800,000 a year of a very small gear, four to a toy drone. It sits on a motor shaft and drives a rotor through an acetal crown gear at right angles.

Measure from the motor's front face, along its shaft. The shaft is 1.0 mm in diameter, knurled, and 5 mm long. The rotor's axis crosses it at 8.6 mm. The crown gear has 45 teeth of module 0.3, with a 20-degree pressure angle. They lie between 1.1 and 2.0 mm from the face, and their roots are 2.13 mm from the shaft's axis. The crown gear's hub begins at 6.9 mm.

At its peak in flight the motor puts 4.5 mN m on the rotor, with 88 % efficiency in the mesh. If the rotor is blocked, that rises to about 13 mN m until the controller stops the motor, within 0.2 s. At full throttle the rotor turns at 8,800 rpm and the motor at about 36,000 rpm. There is no grease, and some dust. The gear must not slip or split on the shaft.

The speeds give the ratio: 36,000 / 8,800 is about 4.1, so 11 teeth against 45. So few teeth would be undercut at 20 degrees. I shift the profile outward by 0.3 module, which thickens their roots and gives a tip radius of 2.04 mm, 0.09 mm short of the crown's roots.

The motor side carries 4.5 / (4.09 x 0.88) = 1.25 mN m. At the 1.65 mm pitch radius that is 0.76 N. If it acts at a tooth's tip, 0.68 mm above a root 0.48 mm thick and over 0.9 mm of face, it bends the root at about 15 MPa. A blocked rotor makes that about 43 MPa for up to 0.2 s. Moulded PA6 bears the first easily; damp, it yields at about 45 MPa, so it bears the second with hardly any margin. It runs dry against acetal better than acetal on itself.

The teeth are 2.6 mm long, well past the crown's 0.9 mm. A plain collar next to the motor takes the mould's gate away from the teeth. It makes axial position critical: it has 0.2 mm to the motor's face and 0.3 mm to the crown's teeth, so the gear is pressed on until it is flush with the shaft's end. Beyond them a 2.4 mm nose extends the grip to about 4.6 mm of shaft. The bore is 0.98 mm, a light press on the knurl that avoids splitting the thin roots.

CAD program (CadQuery, mm):

```python
"""Pinion. z = 0 is the collar's end, 0.2 mm from the motor's face; z runs along the shaft, away from the motor.
MOTOR_FACE and PINION_X are measured from the rotor's axis."""

from math import acos, cos, degrees, pi, radians, sin, tan
import cadquery as cq

DRAFT = 0.6
MODULE = 0.3
PINION_TEETH = 11
PRESSURE = 20
SHIFT = 0.3
MOTOR_SHAFT_D = 1.0
MOTOR_SHAFT_L = 5
MOTOR_FACE = -8.6
PINION_X, PINION_W, PINION_COLLAR, PINION_NOSE_D = -8.4, 2.6, 0.6, 2.4
PINION_TIP_R = MODULE * (PINION_TEETH / 2 + 1 + SHIFT)
PINION_ROOT_R = MODULE * (PINION_TEETH / 2 - 1.25 + SHIFT)


def polar(r, angle, about=(0, 0)):
    return about[0] + r * cos(radians(angle)), about[1] + r * sin(radians(angle))


def half_tooth(r):
    """Half the angle, in radians, that a tooth of the pinion takes at radius r."""
    base = MODULE * PINION_TEETH / 2 * cos(radians(PRESSURE))
    involute = lambda a: tan(a) - a
    return (pi / 2 + 2 * SHIFT * tan(radians(PRESSURE))) / PINION_TEETH + involute(radians(PRESSURE)) - involute(acos(min(base / r, 1)))


def make_pinion():
    base = MODULE * PINION_TEETH / 2 * cos(radians(PRESSURE))
    middle, length = (2 * base + PINION_TIP_R) / 3, MOTOR_FACE + MOTOR_SHAFT_L - PINION_X

    teeth = cq.Workplane("XY", origin=(0, 0, PINION_COLLAR)).moveTo(*polar(PINION_ROOT_R, 180 - degrees(half_tooth(base))))
    for k in range(PINION_TEETH):
        flank = lambda r, side: polar(r, 180 + 360 * k / PINION_TEETH + side * degrees(half_tooth(r)))
        next_root = polar(PINION_ROOT_R, 180 + 360 * (k + 1) / PINION_TEETH - degrees(half_tooth(base)))
        teeth = (
            teeth.lineTo(*flank(base, -1))
            .threePointArc(flank(middle, -1), flank(PINION_TIP_R, -1))
            .lineTo(*flank(PINION_TIP_R, 1))
            .threePointArc(flank(middle, 1), flank(base, 1))
            .lineTo(*flank(PINION_ROOT_R, 1))
        )
        if k < PINION_TEETH - 1:
            teeth = teeth.lineTo(*next_root)
    teeth = teeth.close().extrude(PINION_W)

    return (
        cq.Workplane("XY")
        .circle(PINION_TIP_R + 0.02)
        .extrude(PINION_COLLAR)
        .faces(">Z")
        .workplane()
        .circle(PINION_NOSE_D / 2)
        .extrude(length - PINION_COLLAR, taper=DRAFT)  # pressed on until it is flush with the shaft's end
        .union(teeth)
        .faces("<Z")
        .workplane(origin=(0, 0, 0))
        .cskHole(MOTOR_SHAFT_D - 0.02, MOTOR_SHAFT_D + 0.3, 80)  # on the motor's knurl
    )


result = make_pinion()
```
